Design one central gear to serve all three planetary stages of a prosthetic hand's drive. With three per hand, that is 600 a year.

Each stage must reduce 3.67 to 1, with a fixed ring of 48 teeth, module 0.4, pressure angle 20°. Three planets run round the gear on a 6.6 mm radius; they are 2.5 mm wide. The gear sits on a plain 3 mm steel shaft, on which it must never slip. The axial gap between neighbouring parts is 2.7 mm.

The fastest stage turns at about 6,600 rpm. The slowest carries up to 0.21 N m when the overload clutch lets go. The gears run in grease in a closed housing.

The ratio fixes the teeth: 48 / (3.67 − 1) = 18. At module 0.4 the pitch circle is 7.2 mm and the tip circle 8.0 mm.

In the slowest stage each of the three meshes carries 0.21 N m / (3 × 3.6 mm) = 19 N. I choose 42CrMo4, turned as a blank and hobbed, so that one gear serves every stage.

The width is 2.5 mm, equal to the planets, which leaves 0.2 mm of axial play. The bore is 2.98 mm, a press fit on the 3 mm shaft. A key would cut into the 1.6 mm of metal between bore and tooth root, so there is none.

Bore and tooth ends are chamfered 0.2 mm: the bore to start straight on the shaft, the teeth to slide in between planets during stacking.

The model, in FreeCAD:

```python
"""Sun gear."""

import FreeCAD as App
import Part
from FreeCAD import Vector
from math import acos, cos, degrees, radians, sin, tan


def polar(radius, lean):
    return Vector(radius * sin(radians(lean)), radius * cos(radians(lean)), 0)


END_PLAY = 0.1
DOWEL_TIGHT = -0.02
PRESSURE_ANGLE, BACKLASH = 20, 0.06
STAGE_M = 0.4
SUN_Z = 18
MOTOR_SHAFT_D = 3
GEAR_W = 2.5
GEAR_LEAD_IN = 0.2


def half_section(*corners):
    """The section of a turned piece through (diameter, z) corners; a third figure is the corner's chamfer."""
    points, cut = [Vector(corner[0] / 2, 0, corner[1]) for corner in corners], []
    for before, here, after, corner in zip(points[-1:] + points, points, points[1:] + points[:1], corners):
        if len(corner) > 2:
            cut += [here + (other - here).normalize() * corner[2] for other in (before, after)]
        else:
            cut.append(here)
    return Part.Face(Part.makePolygon(cut + cut[:1]))


def teeth(module, count, shift=0.0, backlash=BACKLASH, addendum=None, dedendum=None):
    """An involute gear with a tooth on +X."""
    pitch_r = module * count / 2
    base_r = pitch_r * cos(radians(PRESSURE_ANGLE))
    tip_r = pitch_r + (addendum or module * (1 + shift))
    root_r = pitch_r - (dedendum or module * (1.25 - shift))
    involute = lambda r: degrees(tan(acos(base_r / r)) - acos(base_r / r))
    at_base = 90 / count + degrees((shift * module * tan(radians(PRESSURE_ANGLE)) - backlash / 2) / pitch_r) + involute(pitch_r)
    start_r, edges = max(base_r, root_r), []
    middle_r = 0.6 * start_r + 0.4 * tip_r
    for k in range(count):
        middle = 90 - 360 * k / count
        flank = lambda r, hand, middle=middle: polar(r, middle + hand * (at_base - involute(max(r, base_r))))
        if root_r < base_r:
            edges.append(Part.LineSegment(flank(root_r, 1), flank(base_r, 1)).toShape())
        edges.append(Part.Arc(flank(start_r, 1), flank(middle_r, 1), flank(tip_r, 1)).toShape())
        edges.append(Part.Arc(flank(tip_r, 1), polar(tip_r, middle), flank(tip_r, -1)).toShape())
        edges.append(Part.Arc(flank(tip_r, -1), flank(middle_r, -1), flank(start_r, -1)).toShape())
        if root_r < base_r:
            edges.append(Part.LineSegment(flank(base_r, -1), flank(root_r, -1)).toShape())
        edges.append(Part.Arc(flank(root_r, -1), polar(root_r, middle - 180 / count), flank(root_r, 1, middle - 360 / count)).toShape())
    return Part.Face(Part.Wire(edges))


def tip_diameter(module, count, shift=0.0):
    return module * (count + 2 + 2 * shift)


count = SUN_Z
bore = MOTOR_SHAFT_D + DOWEL_TIGHT

gear = teeth(STAGE_M, count).extrude(Vector(0, 0, GEAR_W))
clear, edge = tip_diameter(STAGE_M, count) + 2 * END_PLAY, GEAR_LEAD_IN + END_PLAY
section = half_section((bore, 0, GEAR_LEAD_IN), (clear, 0, edge), (clear, GEAR_W, edge), (bore, GEAR_W, GEAR_LEAD_IN))
turned = section.revolve(Vector(0, 0, 0), Vector(0, 0, 1), 360)
# the seam of the turned piece lies in a gap between two teeth
turned.rotate(Vector(0, 0, 0), Vector(0, 0, 1), 180 / count)

result = gear.common(turned)
Part.show(result)
```
